Please design the fixed axle of a folding luggage trolley. All positions are from the middle of its length.

It passes through 8.2 mm holes in two frame legs, 12 mm tubes at ±101, and must neither turn nor slide there. Outside each leg come a 1.5 mm washer, a wheel with a 24 mm hub bored 8.3, and 1 mm of end play. Then comes a push-on cap for 8 mm plain rod, which bottoms on the axle's end at a depth of 9.3 mm.

Between the legs, two links hold the axle with eyes of 5 mm wire, bored 8.5 and centred at ±53. They may drift about 10 mm outward, but less than 1 mm inward. Each pushes on the axle with 373 N, nearly level, and 1.5 times that must leave no bend. Each wheel carries about 155 N.

The axle runs wet and salted. We make 100,000 trolleys a year.

The caps and hubs settle a plain 8 mm rod. Its length follows from the stack: 107 + 1.5 + 25 + 9.3 = 142.8 each way, so 285.6 mm. The ends have 0.5 mm chamfers to start the caps.

The links need shoulders, but collars would be extra pieces. A press instead pinches ears out of the rod at ±49.5 and ±66.5. They stand 10.4 mm across, too wide for an 8.5 mm eye. They are also too wide for the frame's holes, so they are pinched after the rod has gone through and been tack welded.

Pinching leaves about 46 mm³ of section modulus for the links' push. Taken as merely supported at the legs' inner faces, the rod sees 373 × 42 / 46.3 = 338 MPa, and 508 at the overload. This calls for cold-drawn S355 with a yield of 520. The welds relieve it further, but a proof load should confirm it. Chromium plating follows the welding and pinching.

CAD program (FreeCAD, mm):

```python
"""Axle."""

import FreeCAD as App
import Part
from FreeCAD import Vector

TUBE_D = 12
FRAME_X = 101
AXLE_EARS = (49.5, 66.5)  # one each side of a link
EAR_D, EAR_T, EAR_OUT, EAR_DENT = 5, 2, 1.2, 1.3
AXLE_D = 8  # plain rod for push-on caps of 8 mm
WHEEL_W = 24
WHEEL_WASHER = (8.1, 14, 1.5)  # bore, outside, thickness: DIN 988
WHEEL_PLAY = 1
WHEEL_X = FRAME_X + TUBE_D / 2 + WHEEL_WASHER[2] + (WHEEL_PLAY + WHEEL_W) / 2
CAP_X = WHEEL_X + (WHEEL_PLAY + WHEEL_W) / 2
CAP_H = 10.5
CAP_SKIN = 1.2
AXLE_L = 2 * (CAP_X + CAP_H - CAP_SKIN)  # the caps are pressed home on its ends, which sets the wheels' play
d = AXLE_D
length = AXLE_L
ears = AXLE_EARS


def cross_pins(x, z, height):
    """Four cylinders of the ears' diameter along Y, at +-x and +-z."""
    pins = []
    for px in (-x, x):
        for pz in (-z, z):
            pin = Part.makeCylinder(EAR_D / 2, height, Vector(0, 0, -height / 2))
            pin.rotate(Vector(0, 0, 0), Vector(1, 0, 0), 90)
            pin.translate(Vector(px, 0, pz))
            pins.append(pin)
    return pins


rod = Part.makeCylinder(d / 2, length, Vector(0, 0, -length / 2))
rod = rod.makeChamfer(0.5, [e for e in rod.Edges if isinstance(e.Curve, Part.Circle)])
rod.Placement = App.Placement(Vector(0, 0, 0), App.Rotation(Vector(1, 1, 1), 120))  # Z to X
for x in ears:
    dents = cross_pins(x, d / 2 + EAR_D / 2 - EAR_DENT, d)
    lugs = cross_pins(x, d / 2 + EAR_OUT - EAR_D / 2, EAR_T)
    rod = rod.cut(dents).fuse(lugs)

result = rod
Part.show(result)
```
